Under a shear's table, a square rack bar slides to and fro and carries the back stop. This piece hangs from the table, guides the bar's upper half and holds the pinion that drives it. Datum: on the bar's axis; x right, y rear, z up, mm.
- Rack: 45 square, standing on its corner, toothed top at z 23.
- Table: pads at z 80, M12 threads at (±50,±88), screws from below.
- Lower half of the guide: joint at z 0, M10 screws at (±62,±60).
- Pinion: tip diameter 57, 34 wide and centred on x 0, with a hub 40 across to x 35. Its 20 mm shaft lies along x at y −22, z 45.5.
- Lock: M10 rod from the right at y 114, z 12, pressing an 8 mm pad on the rack.
- The stop reaches 507 to the side, and may skew by 0.5 there; push 120 N.
- 300 a year, oiled by hand.

The skew limit sets the length. A bar with 0.1 of play across its flats can shift 0.14 sideways. Over a guide 260 long that is 0.14 / 260 x 507 = 0.3 at the stop's end, inside the 0.5.

Grey iron slides well on oiled steel and can be its own bearing, so the shaft runs straight in reamed 20 H7 bores in two cheeks, each with an oil hole. The piece is sand cast on its joint face. The vee is milled first, and posts, window and bores are taken from it, so the pinion sits true to the rack.

The window's side faces leave the pinion 0.6 of end play, so no collars are needed. The vee's bottom is relieved 10 wide, and the bar bears on its flanks only. Four posts, 32 across, reach up to the table; the screw heads are sunk 20 from the joint. A boss at the rear end takes 30 of thread for the lock rod.

The part in CadQuery (millimetres):

```python
"""Gauge guide. The upper half of the rack's way, with the pinion's bearings. Origin: on the rack's axis, in the guide's middle."""

from math import radians, sqrt, tan
import cadquery as cq

DRAFT = 1
BLEND = 4
SMALL_STOCK = 3
GAUGE_SET, GAUGE_LEAST, GAUGE_RANGE = 170, 2, 580  # the back stop's distance from the cut as drawn and at its least, and its travel
GAUGE_OUT = GAUGE_LEAST + GAUGE_RANGE - GAUGE_SET
RACK_Z = 600
RACK_SIDE = 45
RACK_TOP = 23
RACK_FRONT = -720
MODULE = 3
PINION_TEETH = 17
PINION_W = 34
PINION_R = MODULE * PINION_TEETH / 2
PINION_Y, PINION_Z = -200, RACK_Z + RACK_TOP - MODULE + PINION_R
PINION_HUB_L = 18
PINION_SHAFT_D = 20
GUIDE_W = 148
GUIDE_FLANGE_T = 14
GUIDE_FRONT = RACK_FRONT + GAUGE_OUT
GUIDE_L, GUIDE_BODY_W, GUIDE_TOP, GUIDE_PLAY = 260, 76, 80, 0.1
GUIDE_Y = GUIDE_FRONT + GUIDE_L / 2
GUIDE_BOLTS = [(x, y) for x in (-50, 50) for y in (-88, 88)]
GUIDE_POST_W, GUIDE_BOLT_SINK = 32, 20
GUIDE_CHEEK, GUIDE_CHEEK_R, GUIDE_ROOF = 62, 22, 44
GUIDE_SHAFT_Y, GUIDE_SHAFT_Z = PINION_Y - GUIDE_Y, PINION_Z - RACK_Z
GUIDE_WINDOW_XS = (-PINION_W / 2 - 0.3, PINION_W / 2 + PINION_HUB_L + 0.3)  # the pinion runs between these faces
GUIDE_WINDOW_YS, GUIDE_WINDOW_R, GUIDE_WINDOW_FLOOR = (GUIDE_SHAFT_Y - 40, GUIDE_SHAFT_Y + 40), 11, 15
GUIDE_OIL_XS = (-40, 49)
VEE_DEEP, VEE_RELIEF_W, VEE_RELIEF_DEEP = (RACK_SIDE + GUIDE_PLAY) / sqrt(2), 10, 33
GUIDE_CAP_SCREWS = [(x, y) for x in (-62, 62) for y in (-60, 60)]
GAUGE_LOCK_W, GAUGE_LOCK_Z, GAUGE_LOCK_TAP = 32, 12, 30  # a boss at the guide's rear end, and its thread above the rack's axis
GAUGE_LOCK_Y = (GUIDE_L - GAUGE_LOCK_W) / 2
LOCK_ROD_D = 10
OIL_D = 4
PITCH = {3: 0.5, 5: 0.8, 6: 1, 8: 1.25, 10: 1.5, 12: 1.75, 16: 2, 20: 2.5}
CLEARANCE = {3: 3.4, 5: 5.5, 6: 6.6, 8: 9, 10: 11, 12: 13.5, 16: 17.5}
COUNTERBORE = {6: 11, 10: 18, 12: 20}  # for cap screws


def outline(*corners):
    """A polygon; a corner (x, y, radius) is rounded."""
    points = [corner[:2] for corner in corners]
    sketch = cq.Sketch().polygon([*points, points[0]])
    for corner in corners:
        if len(corner) == 3:
            x, y, radius = corner
            sketch = sketch.vertices(cq.selectors.NearestToPointSelector((x, y, 0))).fillet(radius).reset()
    return sketch


def symmetric(*half):
    """The corners of a right half, followed by their mirror images."""
    return [*half, *[(-corner[0], *corner[1:]) for corner in reversed(half)]]


def through(plane, sketch):
    """The sketch drawn out to both sides of the plane, beyond the guide's ends."""
    return cq.Workplane(plane).workplane(offset=-GUIDE_L).placeSketch(sketch).extrude(2 * GUIDE_L)


def inside_corners(solid):
    """The sharp hollow edges of a solid."""
    corners = []
    for edge in solid.Edges():
        faces = edge.ancestors(solid, "Face").Faces()
        middle = edge.positionAt(0.5)
        first, second = faces[0].normalAt(middle).normalized(), faces[-1].normalAt(middle).normalized()
        if first.getAngle(second) > radians(20) and solid.isInside(middle + (first - second).normalized() * 0.1):
            corners.append(edge)
    return corners


def blended(solids, radius):
    """The casting with its hollow edges filleted, from the solid and the order of edges that leave the fewest faces."""
    results = []
    for solid in solids:
        edges = inside_corners(solid)
        # The post's foot on the lock rod's boss runs out at the boss's front, so its direction counts
        foot = [edge for edge in edges if abs(edge.Center().z - 2 * GAUGE_LOCK_Z) < 0.01]
        for order in (edges, edges[::-1]):
            for first in (order[0], *foot):
                try:
                    results.append(solid.fillet(radius, [first, *order]).clean())
                except Exception:
                    continue
    return min(results, key=lambda s: (not s.isValid(), len(s.Faces())))


def drafted_hanger(half_l, half_w, radius, height, downwards):
    """A block with rounded corners that narrows upwards as a pattern does; its first corner may be drawn downwards."""
    lean = height * tan(radians(DRAFT))
    x, y = half_l - radius, half_w - radius
    hanger = (
        cq.Workplane("YZ", origin=(-x, 0, 0))
        .polyline([(-half_w, 0), (half_w, 0), (half_w - lean, height), (lean - half_w, height)])
        .close()
        .extrude(2 * x)
    )
    hanger = hanger.union(
        cq.Workplane("XZ", origin=(0, y, 0))
        .polyline([(-half_l, 0), (half_l, 0), (half_l - lean, height), (lean - half_l, height)])
        .close()
        .extrude(2 * y)
    )
    for turn, place in enumerate(((x, y, 0), (-x, y, 0), (-x, -y, 0), (x, -y, 0))):
        if downwards and turn == 0:
            cone = cq.Solid.makeCone(radius - lean, radius, height, cq.Vector(0, 0, height), cq.Vector(0, 0, -1), 90)
            angle = -90
        else:
            cone = cq.Solid.makeCone(radius, radius - lean, height, angleDegrees=90)
            angle = 90 * turn
        hanger = hanger.union(cq.Workplane(obj=cone).rotate((0, 0, 0), (0, 0, 1), angle).translate(place))
    return hanger


def gauge_guide_casting():
    post_x, post_y = GUIDE_BOLTS[-1]
    half, top, cheek = GUIDE_POST_W / 2, GUIDE_TOP + SMALL_STOCK, GUIDE_CHEEK_R
    left, right = GUIDE_WINDOW_XS[0] + SMALL_STOCK, GUIDE_WINDOW_XS[1] - SMALL_STOCK
    casting = through("XZ", outline(*symmetric((GUIDE_W / 2, -SMALL_STOCK), (GUIDE_W / 2, GUIDE_FLANGE_T, 4),
                                               (GUIDE_BODY_W / 2, GUIDE_FLANGE_T, 8), (8, GUIDE_ROOF, 8))))
    # Boss for the lock rod
    boss_front, boss_top = GUIDE_L / 2 - GAUGE_LOCK_W, 2 * GAUGE_LOCK_Z
    boss = (
        cq.Workplane("YZ")
        .polyline([(boss_front, 0), (GUIDE_L, 0), (GUIDE_L, boss_top), (boss_front + boss_top * tan(radians(DRAFT)), boss_top)])
        .close()
        .extrude(GUIDE_W)
    )
    limits = (
        cq.Workplane("XY", origin=(0, 0, -SMALL_STOCK))
        .rect(GUIDE_W, GUIDE_L + 2 * SMALL_STOCK)
        .extrude(GUIDE_TOP, taper=DRAFT)
    )
    casting = casting.union(boss).intersect(limits)
    # Two cheeks for the pinion's shaft
    cheeks = through("YZ", outline(*[(GUIDE_SHAFT_Y + y, *rest) for y, *rest in
                                     symmetric((cheek + 1.5, 0), (cheek, GUIDE_SHAFT_Z + cheek, cheek - 4))]))
    cheeks = cheeks.intersect(
        through("XZ", outline((GUIDE_CHEEK + 4, 0), (GUIDE_CHEEK + 2, top), (right + 0.5, top), (right - 1, GUIDE_ROOF + 6, 5),
                              (left + 1, GUIDE_ROOF + 6, 5), (left - 0.5, top), (-GUIDE_CHEEK - 2, top), (-GUIDE_CHEEK - 4, 0)))
    )
    # Two hangers, each with two posts
    gap = through("XZ", outline(*symmetric((post_x - half - 4, GUIDE_ROOF + 8, 16), (post_x - half, top))))
    sharp = []
    for downwards in (False, True):
        hanger = drafted_hanger(post_x + half, half, half - 2, top, downwards).cut(gap)
        body = casting
        for y in (-post_y, post_y):
            body = body.union(hanger.translate((0, y, 0)))
        sharp.append(body.union(cheeks).solids().val())
    return cq.Workplane(obj=blended(sharp, 3)).cut(through("XZ", cast_vee()))


def vee():
    """The section of the upper half of the rack's way, relieved along its bottom."""
    half = VEE_RELIEF_W / 2
    return outline(*symmetric((VEE_DEEP, 0), (half, VEE_DEEP - half), (half, VEE_RELIEF_DEEP)))


def cast_vee():
    deep = VEE_DEEP - SMALL_STOCK * sqrt(2)
    return outline((deep + SMALL_STOCK, -SMALL_STOCK), (0, deep, BLEND), (-deep - SMALL_STOCK, -SMALL_STOCK))


guide = (
    gauge_guide_casting()
    .intersect(cq.Workplane("XY").box(2 * GUIDE_W, GUIDE_L, GUIDE_TOP, centered=(True, True, False)))
    .cut(through("XZ", vee()))
)

# Window for the pinion, and bearings 20 H7 with their oil holes
window = (
    cq.Workplane("XY", origin=(sum(GUIDE_WINDOW_XS) / 2, sum(GUIDE_WINDOW_YS) / 2, GUIDE_WINDOW_FLOOR))
    .rect(GUIDE_WINDOW_XS[1] - GUIDE_WINDOW_XS[0], GUIDE_WINDOW_YS[1] - GUIDE_WINDOW_YS[0])
    .extrude(GUIDE_TOP)
    .edges("|Z")
    .fillet(GUIDE_WINDOW_R)
)
bearings = (
    cq.Workplane("YZ", origin=(GUIDE_W / 2, GUIDE_SHAFT_Y, GUIDE_SHAFT_Z))
    .circle(PINION_SHAFT_D / 2)
    .extrude(-GUIDE_W)
)
oil_holes = (
    cq.Workplane("XY", origin=(0, GUIDE_SHAFT_Y, GUIDE_SHAFT_Z))
    .pushPoints([(x, 0) for x in GUIDE_OIL_XS])
    .circle(OIL_D / 2)
    .extrude(GUIDE_CHEEK_R)
)
guide = guide.cut(window).cut(bearings).cut(oil_holes)

for places, d, depth in (
    (GUIDE_BOLTS, COUNTERBORE[12], GUIDE_BOLT_SINK),
    (GUIDE_BOLTS, CLEARANCE[12], GUIDE_TOP),
    (GUIDE_CAP_SCREWS, 10, GUIDE_FLANGE_T),
):
    guide = guide.cut(cq.Workplane("XY").pushPoints(places).circle(d / 2).extrude(depth))

# The lock rod's thread, whose core runs on to the rack and guides the pad
for d, depth in ((LOCK_ROD_D, GAUGE_LOCK_TAP), (LOCK_ROD_D - PITCH[LOCK_ROD_D], GUIDE_W / 2)):
    guide = guide.cut(
        cq.Workplane("YZ", origin=(GUIDE_W / 2, GAUGE_LOCK_Y, GAUGE_LOCK_Z)).circle(d / 2).extrude(-depth)
    )

result = guide
```
